In a drone's motor, two 17 × 30 × 7 mm ball bearings share a housing bore of 30.02 mm, and this part keeps their outer rings apart. From the motor's seat, the lower bearing's top face is at 13.5 mm and the upper one's underside at 25 mm; inside, a sleeve of 20.5 mm turns with the shaft at up to 3,000 rpm. The rotor's thrust of 353 N enters at the lower bearing and may pass through this part to the upper one, which rests against the housing; 1,200 are needed a year.

The two faces set the length at 11.5 mm, and it matters that the ends are parallel, or the outer rings would tilt. A plain ring turned from 6061 tube does it, faced at both ends.

Its outside is 29.85 mm, so it slides into the housing with 0.17 mm of play and leaves the locating to the bearings. A 0.3 mm chamfer at each end helps it in. The bore is 27 mm: the ring then bears only on the outer rings, and clears the turning sleeve by more than 3 mm. With 127 mm² of section, the full thrust makes 353 / 127 = 2.8 MPa, so aluminium is ample. It is shut in between the bearings and needs no coating.

CAD program (CadQuery, mm):

```python
"""Outer spacer. z = 0 is its lower end, 13.5 above the motor's seat."""

import cadquery as cq

BEARING_D = 30
BEARING_WIDE = 7
BEARING_Z = (6.5, 25)
BEARING_LAND = 27

SPACER_LENGTH = BEARING_Z[1] - BEARING_Z[0] - BEARING_WIDE
EDGE = 0.3

result = (
    cq.Workplane("XY")
    .circle((BEARING_D - 0.15) / 2)
    .extrude(SPACER_LENGTH)
    .faces("<Z or >Z")
    .edges()
    .chamfer(EDGE)
    .cut(cq.Workplane("XY").circle(BEARING_LAND / 2).extrude(SPACER_LENGTH))
)
```
